This part passes the motor's torque to the plastic blade disc of a lawn mower. Heights are from the disc's top face.
- Shaft: 8 mm, with a flat 3.2 mm from its centre. It comes down through the disc; the flat runs up to 12 mm.
- Disc: 3 mm thick here, with three 4.4 mm holes on a 16 mm circle, one of them straight opposite the shaft's flat.
- M4 × 12 screws come up through a 1.5 mm plate and the disc. One more goes through the plate's middle into the shaft's end, which lies flush with the disc's underside; it holds plate, disc and this part on the shaft.
- The motor's housing starts at 12.5 mm and doesn't turn.
- A standing lip on the disc leaves 58 mm across.
- Torque 0.15 N m, 0.3 peak, at 3,100 rpm; grit and damp.
- The disc comes off for service.
- 20,000 a year.

A D-shaped shaft would soon wear its way round in plastic, so the drive goes through metal. At 0.3 N m the flat presses on 11.5 mm of bore with a peak of about 14 MPa, which aluminium carries easily.

I cut it from 24 mm hexagon bar. The outside needs no machining, and the flats hold it while it is drilled and tapped. The ends are faced and the bore is broached to the D.

Three M4 threads on the 16 mm circle leave 2 mm of metal to the bore and 2 mm to the flats. The screws enter 7.5 mm deep, nearly twice their diameter. The height of 11.5 mm uses the shaft's flat almost fully and stays 1 mm below the motor's housing. A 0.3 mm chamfer at the top of the bore leads the shaft in.

The part in build123d (millimetres):

```python
"""Cutter hub. The shaft's flat drives it; a screw in the shaft's end holds it up, through the hub plate."""

import math
from build123d import *

HUB_HEX = 24
HUB_H = 11.5
HUB_PCD = 16
SPINDLE_D = 8


def polar(radius, angle, about=(0, 0)):
    return (about[0] + radius * math.cos(math.radians(angle)), about[1] + radius * math.sin(math.radians(angle)))


def ring_of(radius, count, start=0, about=(0, 0)):
    return [polar(radius, start + 360 * k / count, about) for k in range(count)]


def outline(points, radius=0.0, grow=0.0):
    """A polygon with round corners, grown all round. A third number of a point is that corner's own radius."""
    corners = [Vector(p[0], p[1]) for p in points]
    turn = math.copysign(1, sum(a.cross(b).Z for a, b in zip(corners, corners[1:] + corners[:1])))
    ends = []
    for k, corner in enumerate(corners):
        come, go = (corner - corners[k - 1]).normalized(), (corners[(k + 1) % len(corners)] - corner).normalized()
        out = Vector(come.Y + go.Y, -come.X - go.X) * (turn / (1 + come.dot(go)))
        corner, r = corner + out * grow, points[k][2] if len(points[k]) > 2 else radius
        if not r:
            ends.append([corner])
            continue
        r = max(r + grow * turn * math.copysign(1, come.cross(go).Z), 0.3)
        half = math.acos(come.dot(go)) / 2
        ends.append([corner - come * r * math.tan(half), corner + (go - come).normalized() * r * (1 / math.cos(half) - 1), corner + go * r * math.tan(half)])
    edges = []
    for here, there in zip(ends, ends[1:] + ends[:1]):
        if len(here) == 3:
            edges.append(Edge.make_three_point_arc(*here))
        edges.append(Edge.make_line(here[-1], there[0]))
    return Wire(edges)


def section(points, radius=0.0):
    """Half a section (r, z), to revolve about z."""
    return Plane.XZ * Face(outline(points, radius))


HUB_SCREWS = ring_of(HUB_PCD / 2, 3, 90)
FLAT = SPINDLE_D / 2 - 0.8
BORE_LEAD = 0.3


def hub_bore():
    """The D of the motor's shaft."""
    half = math.sqrt((SPINDLE_D / 2) ** 2 - FLAT**2)
    return Wire([Edge.make_three_point_arc((half, -FLAT), (0, SPINDLE_D / 2), (-half, -FLAT)), Edge.make_line((-half, -FLAT), (half, -FLAT))])


mouth = SPINDLE_D / 2 + BORE_LEAD
with BuildPart() as hub:
    with BuildSketch():
        RegularPolygon(HUB_HEX / 2, 6, major_radius=False)
        add(Face(hub_bore()), mode=Mode.SUBTRACT)
        with Locations(HUB_SCREWS):
            Circle(2, mode=Mode.SUBTRACT)
    extrude(amount=HUB_H)
    revolve(section([(0, HUB_H - mouth), (mouth, HUB_H), (0, HUB_H)]), Axis.Z, mode=Mode.SUBTRACT)

result = hub.part
```
